The bottom panel of a wheeled classroom cabinet carries three uprights and stands on four castors. Datum: middle of the top face, x across, y to the back.

- Uprights 18 mm thick, centred on x = 0 and ±336, 460 mm deep at the sides; each has 8 mm dowel holes at y ±112, for dowels that reach 11 mm down.
- Side uprights: connector bolts at y ±193, with a 6 mm thread 11 mm long.
- Middle upright: 5 mm pilots at y ±160 for 7 x 50 countersunk screws with 10 mm heads.
- Back sheet 3 mm thick, 665 mm wide, front face at y = 216, reaching 6 mm below the datum.
- Castors at x ±308, y ±187: M10 stems 35 mm long, 34 mm washers and nuts on top.
- Load: 400 N from the middle upright; 87 kg in all.
- Wiped with a damp cloth.
- 2,000 a year.

The load comes down in the middle and the castors stand 616 mm apart, so this panel is a beam. I make it of 18 mm MDF, 690 x 460 mm, flush with the outer faces of the uprights. The bending moment is 400 x 616/4 = 61,600 Nmm. Across the middle, holes and groove leave about 420 mm of width, so the stress is 61,600/(420 x 18²/6) = 2.7 MPa, which is low for MDF.

A router does all the work from two faces. From above come the dowel holes, 12 mm deep, the 5 mm bolt pilots, also 12 mm, the 10.5 mm castor holes right through, and a groove 3.5 mm wide and 6 mm deep for the back sheet. From below come only the two countersunk screw holes, so the heads lie flush. The groove takes a third of the thickness and leaves 12 mm. All outer edges are rounded to 1.5 mm for hands and so that the sealing coat holds on them.

CAD program (OpenSCAD, mm):

```openscad
// Base. z = 0 is its underside; the brief's datum, the top face, is at z = 18.

$fn = 96;

WIDTH = 690;
DEPTH = 460;
BOARD = 18;
EDGE_R = 1.5; // on the edges that a hand meets
// the back, its front face and its groove
BACK = 3;
BACK_Y = 216;
BACK_PLAY = 0.5;
GROOVE_DEPTH = 6;
INNER = WIDTH - 2 * BOARD;
SIDE_X = (WIDTH - BOARD) / 2;
GROOVE = BACK + BACK_PLAY;
GROOVE_Y = BACK_Y + (BACK + BACK_PLAY) / 2;
SCREW_YS = [-160, 160];
SCREW_D = 7;
SCREW_HEAD = 10;
DOWEL_D = 8;
DOWEL_IN_FACE = 11;
DOWEL_YS = [-112, 112];
CAM_YS = [-193, 193];
BOLT_DEPTH = 11;
BOLT_PILOT = 5;
FACE_BORE = DOWEL_IN_FACE + 1;
CASTOR_X = 308;
CASTOR_Y = 187;
STEM_D = 10;
BOTH = [-1, 1];
eps = 0.01;

// Upright pin with rounded ends, one for each corner of the board
module corner() {
    rotate_extrude()
        intersection() {
            hull()
                for (z = [EDGE_R, BOARD - EDGE_R])
                    translate([0, z]) circle(r = EDGE_R);
            square([EDGE_R, BOARD]);
        }
}

module board() {
    hull()
        for (sx = BOTH, sy = BOTH)
            translate([sx * (WIDTH / 2 - EDGE_R), sy * (DEPTH / 2 - EDGE_R), 0])
                corner();
}

// Blind hole down from the top face
module blind_hole(d, depth) {
    translate([0, 0, BOARD - depth])
        cylinder(h = depth + eps, d = d);
}

module through_hole(d) {
    translate([0, 0, -eps])
        cylinder(h = BOARD + 2 * eps, d = d);
}

module base() {
    difference() {
        board();

        // The groove for the back
        translate([0, GROOVE_Y, BOARD - GROOVE_DEPTH])
            linear_extrude(GROOVE_DEPTH + eps)
                hull()
                    for (s = BOTH)
                        translate([s * (INNER / 2 + GROOVE_DEPTH), 0])
                            circle(d = GROOVE);

        // Blind holes for the dowels and the cam bolts, through holes for the castors
        for (x = [-SIDE_X, 0, SIDE_X], y = DOWEL_YS)
            translate([x, y, 0]) blind_hole(DOWEL_D, FACE_BORE);
        for (s = BOTH, y = CAM_YS)
            translate([s * SIDE_X, y, 0]) blind_hole(BOLT_PILOT, BOLT_DEPTH + 1);
        for (s = BOTH, e = BOTH)
            translate([s * CASTOR_X, e * CASTOR_Y, 0]) through_hole(STEM_D + 0.5);

        // Countersunk screw holes from below
        for (y = SCREW_YS)
            translate([0, y, 0]) {
                through_hole(SCREW_D + 0.2);
                translate([0, 0, -eps])
                    cylinder(h = SCREW_HEAD / 2 + eps, r1 = SCREW_HEAD / 2 + eps, r2 = 0);
            }
    }
}

base();
```
